We need a holder for two release plates that a current dissolves in sea water, 20 a year. Datum: the anchor link's axis on the bracket plate that carries the part; x points away from the sphere, z up, mm.

Each plate is a T of 2 mm stainless: a bar 28 long and 12 high on a stem 12 wide. They hang at (0, ±16), bars along x, stems passing down through 18 mm holes in the bracket. Each pulls 350 N and must swing 7° along y to be hooked on. With its terminal a plate is 94 long, and comes in sideways under a ceiling at z = 132.

A cathode, 60 by 16 by 4 with M4 threads 40 apart, must face the plates with water between. The bracket has M5 threads at (±12, ±58) and ends at x = 20. Nothing may reach inward of x = −34. The part must not conduct.

Plates must hang freely, stay insulated and be changed under a low ceiling. Acetal insulates, stands sea water and mills cleanly.

The ceiling sets the height. A plate needs 94 of the 132, so the block may be 38 high; I make it 28, which leaves 10 for handling. The body is 67 by 104, on a flange 128 long and 8 thick for the M5 screws.

The plates hang from a floor 8 thick, in ways of 16 by 4. The width of 4 lets a 2 mm plate swing its 7°. A bar bears on about 21 mm², so 350 N gives 17 MPa, which acetal carries.

Along the outer wall a slot, 14 by 72, goes right through the floor and lets sea water pass between plates and cathode. The bracket covers the inner 7 of its 14; the outer 7 stay open below. The cathode's two screws go through that wall, 8 thick, 9 below its rim.

CAD program (build123d, mm):

```python
"""Low release block."""

from build123d import *

RELEASE_IN, RELEASE_OUT, RELEASE_Y = -32, 35, 52  # from the anchor link's axis
LOW_RELEASE_H = 28  # low, as plates come in between its rim and the ceiling
RELEASE_FOOT_Y, RELEASE_FOOT_T, RELEASE_SCREW_X, RELEASE_SCREW_Y = 64, 8, 12, 58
POCKET_IN, POCKET_FLOOR, POCKET_CORNER, PLATE_WAY_L, PLATE_WAY_W = -15, 8, 5.5, 16, 4
FLUSH_IN, FLUSH_OUT, FLUSH_Y = 13, 27, 36  # slot that lets sea water through
LID_SCREW_X = (-20, 6)
LID_SCREW_Y = 43
LID_THREAD = 13
PLATE_Y = 16
CATHODE_SCREW_Y = 20
CATHODE_DROP = 9
CLEARANCE = {1.6: 1.8, 2.5: 2.9, 3: 3.4, 4: 4.5, 5: 5.5, 6: 6.6, 8: 9, 10: 11, 12: 13}
UP = (Align.CENTER, Align.CENTER, Align.MIN)
SIDES = (1, -1)
CUT = Mode.SUBTRACT


def facing(point, way):
    """A place at point whose z axis looks that way."""
    return Location(Plane(point, z_dir=way))


def bore(points, d, depth, way=(0, 0, -1)):
    """Holes of diameter d that start at the points and run that way."""
    with Locations(*[facing(p, way) for p in points]):
        Cylinder(d / 2, depth, align=UP, mode=CUT)


def at_height(points, z):
    return [(x, y, z) for x, y in points]


RELEASE_SCREWS = [(a * RELEASE_SCREW_X, b * RELEASE_SCREW_Y) for a in SIDES for b in SIDES]
LID_SCREWS = [(x, s * LID_SCREW_Y) for x in LID_SCREW_X for s in SIDES]
PLATE_WAYS = [(0, s * PLATE_Y) for s in SIDES]
height = LOW_RELEASE_H
lid = False

length, middle = RELEASE_OUT - RELEASE_IN, (RELEASE_OUT + RELEASE_IN) / 2
with BuildPart() as block:
    with Locations((middle, 0)):
        Box(length, 2 * RELEASE_Y, height, align=UP)
        Box(length, 2 * RELEASE_FOOT_Y, RELEASE_FOOT_T, align=UP)
    with BuildSketch(Plane.XY.offset(POCKET_FLOOR)):
        with Locations(((POCKET_IN + FLUSH_OUT) / 2, 0)):
            RectangleRounded(FLUSH_OUT - POCKET_IN, 2 * FLUSH_Y, POCKET_CORNER)
    extrude(amount=height, mode=CUT)
    with BuildSketch():
        with Locations(((FLUSH_IN + FLUSH_OUT) / 2, 0)):
            RectangleRounded(FLUSH_OUT - FLUSH_IN, 2 * FLUSH_Y, POCKET_CORNER)
        with Locations(*PLATE_WAYS):
            SlotOverall(PLATE_WAY_L, PLATE_WAY_W)
    extrude(amount=POCKET_FLOOR, mode=CUT)
    bore(at_height(RELEASE_SCREWS, RELEASE_FOOT_T), CLEARANCE[5], RELEASE_FOOT_T)
    bore([(RELEASE_OUT, s * CATHODE_SCREW_Y, height - CATHODE_DROP) for s in SIDES], CLEARANCE[4], RELEASE_OUT - FLUSH_OUT, (-1, 0, 0))
    if lid:
        bore(at_height(LID_SCREWS, height), 4, LID_THREAD)

result = block.part
```
